This is the piece of a pick-and-place nozzle that touches the electronic part.

- It pushes by hand onto a steel spigot: 2.3 mm across and 2.5 mm long, with a barb of 2.5 mm near its free end and a 1.6 mm air hole. The spigot hangs from a shoulder 2.7 mm across.
- It must stay on in use, yet be replaceable by the machine's owner.
- It lifts parts of up to 3 g with 50 kPa of vacuum, with a factor of at least three for acceleration.
- The smallest flat top it has to seal on is 4 mm across.
- It is pressed down with up to 2.1 N and must not scratch the part.

We need 5,000 a year.

A soft face seals on a part without marking it, and an elastic socket needs no fastener. Moulded TPU gives both.

The hole in the face is 1.7 mm across. At 50 kPa it holds 0.05 × 2.27 = 0.11 N, which is 3.9 times the weight of 3 g. The outside is 3.5 mm, so the tip stays within a 4 mm flat with a little room for placing error. With its 0.3 mm rounded edge, the flat face is about 2.8 mm across and bears the 2.1 N at roughly 0.5 MPa.

The socket is 2.1 mm across and 2.5 mm deep. It stretches by 19% over the barb and then grips the spigot behind it, and still peels off by hand. Below the socket 1.6 mm of solid rubber surrounds the air hole.

The outside tapers by 0.6° toward the face, so the mould parts at the top, away from the sealing edge.

The part in FreeCAD (millimetres):

```python
"""Tip. Hangs from z = 0."""

import math

import FreeCAD as App
import Part
from FreeCAD import Vector

SLIDER_SPIGOT_H = 2.5
TIP_SOCKET_D = 2.1
TIP_D, TIP_BORE, TIP_H, TIP_EDGE_R, TIP_DRAFT = 3.5, 1.7, 4.1, 0.3, 0.6

ORIGIN = Vector(0, 0, 0)
DOWN = Vector(0, 0, -1)

end_r = TIP_D / 2 - TIP_H * math.tan(math.radians(TIP_DRAFT))
tip = Part.makeCone(TIP_D / 2, end_r, TIP_H, ORIGIN, DOWN)
end_edges = [e for e in tip.Edges if abs(e.CenterOfMass.z + TIP_H) < 1e-3]
tip = tip.makeFillet(TIP_EDGE_R, end_edges)
tip = tip.cut(Part.makeCylinder(TIP_SOCKET_D / 2, SLIDER_SPIGOT_H, ORIGIN, DOWN))
tip = tip.cut(Part.makeCylinder(TIP_BORE / 2, TIP_H + 1, ORIGIN, DOWN))

result = tip
Part.show(result)
```
